The door of an outdoor cabinet swings on two pins and also slides 26.1 mm up and down on them. Please design that pin.

Heights count from a 2.7 mm hole in the cabinet's flat side wall. A pip 2.5 mm across and 0.9 mm high stands out of the wall 10 mm below the hole. The door's hinge has a vertical bore of 5.3 mm, 25 mm long, with its axis 7.65 mm outside the wall. The bore's lower end travels between heights of 22 and 48 mm. The pin must stop it at the lower limit and let it lift off at the top.

One pin may carry the whole door, 46 N, together with 13 N pushing outward at a height of 34 mm. Gusts can slam the open door, and rain reaches the pin. Quantity: 12,000 a year.

A cranked wire can stand off the wall, guide the bore and stop the door, all in one piece. The wire is 5 mm bolt steel, which leaves 0.3 mm of play in the bore.

The crank carries the wire's axis from 2.5 to 7.65 mm off the wall. Its upper bend runs out about 23 mm above the hole, so the lowered hinge lands on it. From there the shank is straight up to 72.5 mm, and the raised hinge still has 24.5 mm of its bore on the pin. The bends have a middle radius of 7.5 mm.

The foot is flattened to 2 x 9.8 mm and lies on the wall. One rivet holds it, and a second hole drops over the pip, so the pin cannot turn. At the rivet hole the stress is (46 x 7.65 + 13 x 34) / (7.1 x 2² / 6) = 168 MPa. Hardening to 38 HRC keeps a large reserve for gusts. Zinc plating protects against rain.

CAD program (build123d, mm):

```python
"""Hinge pin. A cranked wire. Its flattened foot lies on x = 0, with the rivet at the origin and a hole for the box's pip below it."""

from build123d import *

UP = (0, 0, 1)
DOWN = (0, 0, -1)
LEFT = (-1, 0, 0)
BASED = (Align.CENTER, Align.CENTER, Align.MIN)
CUT = Mode.SUBTRACT
BOX_W = 365
SIDE_X = BOX_W / 2
DOOR_X = 186
PIN_D = 5
PIN_PLAY = 0.3
PIN_RISE = 73
PIN_FLAT = 2
PIN_FOOT, PIN_KEY, PIN_NECK, PIN_CRANK, PIN_BEND_R, PIN_CHAMFER = 5, 10, 1.2 * PIN_D, 6.5, 1.5 * PIN_D, 0.25
HINGE_HOLE = 2.7
LEAF_T = 1.5
PIN_X = -(DOOR_X + LEAF_T + (PIN_D + PIN_PLAY) / 2)


def facing(origin, way, x_dir=None):
    return Plane(origin=origin, z_dir=way, x_dir=x_dir or ((0, 1, 0) if way[0] else (1, 0, 0)))


def outline(points):
    """A flat face through (x, y) or (x, y, corner radius)."""
    points = [tuple(p) for p in points]
    if sum(a[0] * b[1] - a[1] * b[0] for a, b in zip(points, points[1:] + points[:1])) < 0:
        points.reverse()
    with BuildSketch() as face:
        Polygon(*[p[:2] for p in points], align=None)
        for x, y, radius in (p for p in points if len(p) > 2 and p[2]):
            fillet(face.vertices().sort_by_distance((x, y, 0))[0], radius)
    return face.sketch


def oblong(x0, x1, y0, y1, r=0):
    return outline([(x0, y0, r), (x1, y0, r), (x1, y1, r), (x0, y1, r)])


def along_z(face, z0, z1, mode=Mode.ADD, draft=0):
    """Extrudes a face drawn in (x, y); with draft it narrows from z0 to z1."""
    face, way = Pos(0, 0, z0) * face.face(), UP if z1 > z0 else DOWN
    prism = extrude(face if face.normal_at().dot(Vector(way)) > 0 else -face, amount=abs(z1 - z0), mode=Mode.PRIVATE).solid()
    if draft:
        prism = prism.draft(prism.faces().sort_by(Axis.Z)[1:-1], facing((0, 0, z0), way), draft)
    add(prism, mode=mode)


def rounds(places, way, d, length, mode=Mode.ADD, end_d=None):
    """Cylinders, or cones to end_d, from each place along a way."""
    with Locations(*[facing(p, way).location for p in places]):
        if end_d is None:
            Cylinder(d / 2, length, align=BASED, mode=mode)
        else:
            Cone(d / 2, end_d / 2, length, align=BASED, mode=mode)


PIN_KNEE = PIN_FOOT + PIN_NECK + 3
PIN_PATH = [(-PIN_D / 2, 0, PIN_FOOT + PIN_NECK), (-PIN_D / 2, 0, PIN_KNEE), (PIN_X + SIDE_X, 0, PIN_KNEE + PIN_CRANK), (PIN_X + SIDE_X, 0, PIN_RISE - 0.5)]

with BuildPart() as pin:
    with BuildLine() as path:
        FilletPolyline(*PIN_PATH, radius=PIN_BEND_R)
    with BuildSketch(Plane(PIN_PATH[0])) as wire:
        Circle(PIN_D / 2)
    sweep(path=path.line)
    chamfer(pin.edges().sort_by(Axis.Z)[-1], PIN_CHAMFER)
    flat = oblong(-PIN_FLAT, 0, -0.98 * PIN_D, 0.98 * PIN_D, 0.7)
    along_z(flat, -PIN_KEY - PIN_FOOT, PIN_FOOT)
    loft([Pos(0, 0, PIN_FOOT) * flat.face(), wire.sketch.face()])
    rounds([(0, 0, 0), (0, 0, -PIN_KEY)], LEFT, HINGE_HOLE, PIN_FLAT, CUT)

result = pin.part
```
